The camera turret of a small rover turns on one thin ball bearing, 40 x 52 x 7 mm, and this part holds that bearing in the deck. Heights count from the deck's top.

The deck is 1.2 mm sheet with a 58.3 mm hole. On it lies a 1.9 mm plate with a 48.5 mm hole, which covers the bearing's outer ring. Four M3 x 8 screws come down through both on a 76 mm circle. The bearing's top must be flush with the deck's top. A 43.5 mm gear hub comes up from below to the inner ring, and the gear itself starts 18 mm down. Nuts and a servo limit the radius to 45 mm under the deck.

A 50 N push on the camera, 67 mm up, has to be carried. Outdoor use; five a year.

Everything here is round and must run true, so I turn it from aluminium, with seat, pilot and flange in one chucking.

The bearing seat is bored 0.01 mm under 52 mm for a light press, and 7 mm deep from the deck's top. The plate above then holds the outer ring down without a retaining ring. Below, a 2.5 mm lip with a 48.5 mm opening carries the ring and clears the gear hub by 2.5 mm all round.

A 58 mm pilot centres the part in the deck. The 84 mm flange lies against the deck's underside and spreads the load into the thin sheet. It is 6 mm thick and tapped through, so the M3 screws get nearly 5 mm of thread and need no nuts.

The push makes 50 x 70.5 mm = 3.5 N m at the bearing, or about 33 N on each screw. The part ends 9.5 mm down, well above the gear.

The model, in CadQuery:

```python
"""Pan base."""

import cadquery as cq

SHEET_T = 1.21
LEAD_IN = 0.3
SEAT_FIT = 0.01

PAN_BEARING = (40, 52, 7)  # 6808
PAN_SEAT_D = 48.5
PAN_PILOT_D = 58
PAN_FLANGE_D = 84
PAN_BASE_H = 9.5
PAN_SCREWS = (76, 4, 45)  # circle diameter, count, start angle


def seat_of(bearing):
    return bearing[1] - SEAT_FIT, bearing[2]


PAN_FLANGE_T = 6

seat, width = seat_of(PAN_BEARING)
screws_d, screws, start = PAN_SCREWS

pilot = (
    cq.Workplane("XY")
    .circle(PAN_PILOT_D / 2)
    .extrude(-PAN_BASE_H)
    .faces("<Z")
    .edges()
    .chamfer(0.5)
    .faces(">Z")
    .edges()
    .chamfer(LEAD_IN)
)

flange = (
    cq.Workplane("XY", origin=(0, 0, -SHEET_T))
    .circle(PAN_FLANGE_D / 2)
    .extrude(-PAN_FLANGE_T)
    .edges("%CIRCLE")
    .chamfer(0.5)
)

base = (
    pilot.union(flange)
    .faces(">Z")
    .workplane(origin=(0, 0, 0))
    .cboreHole(PAN_SEAT_D, seat, width)
    .faces(">Z")
    .edges(cq.selectors.RadiusNthSelector(0))
    .chamfer(LEAD_IN)
    .faces(">Z")
    .workplane(origin=(0, 0, 0))
    .polarArray(screws_d / 2, start, 360, screws)
    .hole(3)
)

result = base
```
